Below a drone's nose a cover with a radar stands off the electronics box. This bracket carries the cover, and a camera under it.

Datum: on the box wall's front, midway between its lower corners and level with them (the edge between them is cut 11 mm higher); up along the wall, forward out of it.
- Wall: two M4 screws, ±46 mm across, 86 up, driven from the front.
- Cover: slides on from the front. Inside, at 100 up, it is about 174 mm wide at 28 forward and 143 mm at 58 forward. Its rear edge lies 28 forward and slants forward below 66 up, so its floor begins only 60 forward, about 36 up, clear of the camera's screws; it rises 3° forward. Two 3.5 mm tapping screws hold it, ±62 across, 122 up, 58 forward.
- Camera: 210 g, hung below on two M4 screws, ±24 across, 26 forward, with a 4 mm lead.
- The radar's lead enters from the front at 100 up, and a lidar's 4 mm lead comes down from above, about 29 forward; all leads go on through a 22 mm hole in the middle of the wall, 100 up.
- Vibration, sun, spray.
- 1,000 a year.

The leads have to pass from front, floor and top to the wall, so the bracket is a hollow tray, open toward the wall and at the top. That shape also leaves a mould in one straight pull. I use ASA, which stands sunlight, with 2.5 mm walls.

Its sides follow the cover's inside with a 0.4 mm gap, so they guide the cover as it slides on. They widen toward the top and don't hold it up, and the cover's floor begins 2 mm in front of the bracket, so the two screws carry the cover's weight as well.

The wall lies 58 mm behind the front. Two sleeves, 13 mm outside and 8.4 mm inside at the wall, run back from the front face to the wall. A screwdriver reaches through them, and each M4 head clamps a 2.5 mm floor right against the box.

Two bosses behind the front face have 2.8 mm pilot holes, 13 mm deep, for the cover's tapping screws. A 16 mm hole passes the radar's lead.

The camera's screw holes and its 10 mm cable hole lie across the mould's pull, so they are drilled afterwards.

CAD program (build123d, mm):

```python
"""Chin carrier. The black tray between the box and the radar's cover, here called the chin; it is open at the top, and the camera hangs under it.

From the brief's datum x runs across, y up and z forward."""

import math
from collections import namedtuple
from functools import cache
from itertools import combinations
from build123d import *

BOX_TOP = 722
BOX_BOTTOM = 565
HOOD_WALL = 2.5
CHIN_SCREW = (62, 122)
WALL_SCREW = (46, 86)
RADAR_LEAN = 10
CARRIER_FRONT = 58
PITCH = {3: 0.5, 4: 0.7, 5: 0.8, 6: 1, 8: 1.25, 10: 1.5}
CLEAR = {3: 3.4, 4: 4.5, 5: 5.5, 6: 6.6, 8: 9}
UP = (0, 0, 1)
DOWN = (0, 0, -1)
BOTH, CUT = (1, -1), Mode.SUBTRACT


def sin(a):
    return math.sin(math.radians(a))


def cos(a):
    return math.cos(math.radians(a))


def tan(a):
    return sin(a) / cos(a)


def facing(at, normal):
    return Location(Plane(tuple(at), z_dir=tuple(normal)))


def spot(place, *p):
    return tuple((place * Pos(*p)).position)


def way(place, v):
    return tuple((place * Pos(*v)).position - place.position)


def outline(points, plane=Plane.XY):
    """A closed sketch; a third number rounds that corner."""
    area = sum(a[0] * b[1] - a[1] * b[0] for a, b in zip(points, [*points[1:], points[0]]))
    with BuildSketch(plane) as sketch:
        Polygon(*[p[:2] for p in (points if area > 0 else points[::-1])], align=None)
        for x, y, r in (p for p in points if len(p) > 2):
            fillet(sketch.vertices().sort_by_distance((x, y, 0))[0], r)
    return sketch.sketch


def plate(w, h, r, z=0, at=(0, 0)):
    """A rounded rectangle at height z."""
    with BuildSketch(Plane.XY.offset(z)) as sketch:
        with Locations(at):
            RectangleRounded(w, h, r)
    return sketch.sketch


def revolved(points):
    return Solid.revolve(outline(points, Plane.XZ).face(), 360, Axis.Z)


def rod(d, z0, z1, at=(0, 0), draft=0, mode=Mode.ADD):
    """An upright round of diameter d at z0 that narrows by the draft toward z1."""
    peg((*at, z0), UP if z1 > z0 else DOWN, d, abs(z1 - z0), draft, mode)


def peg(at, along, d, length, draft=0, mode=Mode.ADD):
    base = Plane(tuple(at), z_dir=tuple(along))
    add(Solid.make_cone(d / 2, d / 2 - length * tan(draft), length, base) if draft else Solid.make_cylinder(d / 2, length, base), mode=mode)


@cache
def facet_planes(points):
    """The outer planes of the convex body through these corners."""
    found, corners_ = [], [Vector(*p) for p in points]
    for a, b, c in combinations(corners_, 3):
        if (normal := (b - a).cross(c - a)).length > 1:
            for n in (normal.normalized(), -normal.normalized()):
                if all(n.dot(p - a) < 1e-6 for p in corners_) and all(n.dot(m) < 0.9997 for _, m in found):
                    found.append((a, n))
    return found


def faceted(points, inset=0, edge=0):
    """The convex body through the corners, with every facet set in by inset and its edges rounded from radius edge."""
    body = Solid.make_box(4000, 4000, 4000, Plane((-2000, -2000, -2000)))
    for origin, normal in facet_planes(tuple(points)):
        body = body.split(Plane(origin - normal * max(inset, edge), z_dir=normal), Keep.BOTTOM)
    return body.offset_3d(None, edge - inset, kind=Kind.ARC) if edge > inset else body


Bore = namedtuple("Bore", "at along d depth kind through sink fine", defaults=("drill", True, 0, 0))


def pitch_of(hole):
    return hole.fine or PITCH.get(hole.d, 0)


def drill(holes):
    """Cuts the holes. Threads are plain at their major diameter; a blind one is drilled three pitches deeper."""
    cutters = []
    for h in holes:
        r, deep, lead = h.d / 2, h.depth, 1.5
        side = [(r, -lead), (r, deep)] if not h.sink else [(h.sink / 2, -lead), (h.sink / 2, 0), (r, h.sink / 2 - r), (r, deep)]
        if h.kind == "tap" and not h.through:
            r, deep = r - pitch_of(h) / 2, deep + 3 * pitch_of(h)
            side += [(r, h.depth), (r, deep)]
        tip = 0 if h.through or h.kind == "flat" else r / tan(59)
        cutters.append(revolved([(0, -lead), *side, (0, deep + tip)]).moved(facing(h.at, h.along)))
    if cutters:
        add(cutters, mode=CUT)


CHIN_TOP, CHIN_BOTTOM, CHIN_NOSE, CHIN_RISE, CHIN_GAP = 171, 30, 103, 3, 0.4


def chin_face(y):
    return CHIN_NOSE - (CHIN_TOP - y) * tan(RADAR_LEAN)


CARRIER_FLOOR = Pos(0, CHIN_BOTTOM, 0) * Rot(90 - CHIN_RISE, 0, 0) * Pos(0, 0, -HOOD_WALL - CHIN_GAP)  # z points down out of the floor
CAMERA_SCREWS = [Bore(spot(CARRIER_FLOOR, s * 24, 26, -HOOD_WALL), way(CARRIER_FLOOR, UP), CLEAR[4], HOOD_WALL) for s in BOTH]
CAMERA_WAY = Bore(spot(CARRIER_FLOOR, 0, 26, 0), way(CARRIER_FLOOR, DOWN), 10, HOOD_WALL)
CHIN_SCREWS = [Bore((s * CHIN_SCREW[0], CHIN_SCREW[1], CARRIER_FRONT + HOOD_WALL), DOWN, 3.8, HOOD_WALL) for s in BOTH]
CARRIER_PILOTS = [Bore((*h.at[:2], CARRIER_FRONT), DOWN, 2.8, 13) for h in CHIN_SCREWS]
RADAR_WAY = Bore((0, 100, CARRIER_FRONT), DOWN, 16, HOOD_WALL)
CARRIER_SCREWS = [Bore((s * WALL_SCREW[0], WALL_SCREW[1], HOOD_WALL), DOWN, CLEAR[4], HOOD_WALL) for s in BOTH]


@cache
def chin_body(inset=0):
    def floor(x, z):
        return (x, CHIN_BOTTOM + z * tan(CHIN_RISE), z)

    top = CHIN_TOP + 30
    half = [(120, top, -20), (112, 70, -20), floor(96, -20), (62, top, chin_face(top) - 9), (44, top, chin_face(top)), floor(66, 62), floor(42, chin_face(CHIN_BOTTOM + 4))]
    return faceted([(s * x, y, z) for x, y, z in half for s in BOTH], inset, 6)


@cache
def carrier_body(inset=0):
    with BuildPart() as body:
        add(chin_body(HOOD_WALL + CHIN_GAP + inset))
        extrude(plate(2 * (96 - inset), 400, 5, -10, (0, 100)), CARRIER_FRONT + 10 - inset, taper=1.5, mode=Mode.INTERSECT)
    return body.part


def over_carrier():
    top = BOX_TOP - BOX_BOTTOM - 4
    with BuildPart() as over:
        extrude(outline([(top, -40), (top - 140 * tan(1), 100), (300, 100), (300, -40)], Plane.YZ), 200, both=True)
    return over.part


drilled = True

with BuildPart() as carrier:
    add(carrier_body())
    add(carrier_body(HOOD_WALL), mode=CUT)
    with Locations(*[h.at[:2] for h in CARRIER_SCREWS]):
        rod(13, 0, CARRIER_FRONT - 1, draft=-0.6)
        rod(8.4, HOOD_WALL, CARRIER_FRONT, draft=-0.6, mode=CUT)
    with Locations(*[h.at[:2] for h in CHIN_SCREWS]):
        rod(7.4, CARRIER_FRONT - 1, CARRIER_FRONT - 13, draft=1)
    drill([*CARRIER_SCREWS, *CARRIER_PILOTS, RADAR_WAY])
    split(bisect_by=Plane.XY, keep=Keep.TOP)
    add(over_carrier(), mode=CUT)
    if drilled:
        drill([*CAMERA_SCREWS, CAMERA_WAY])

result = carrier.part
```
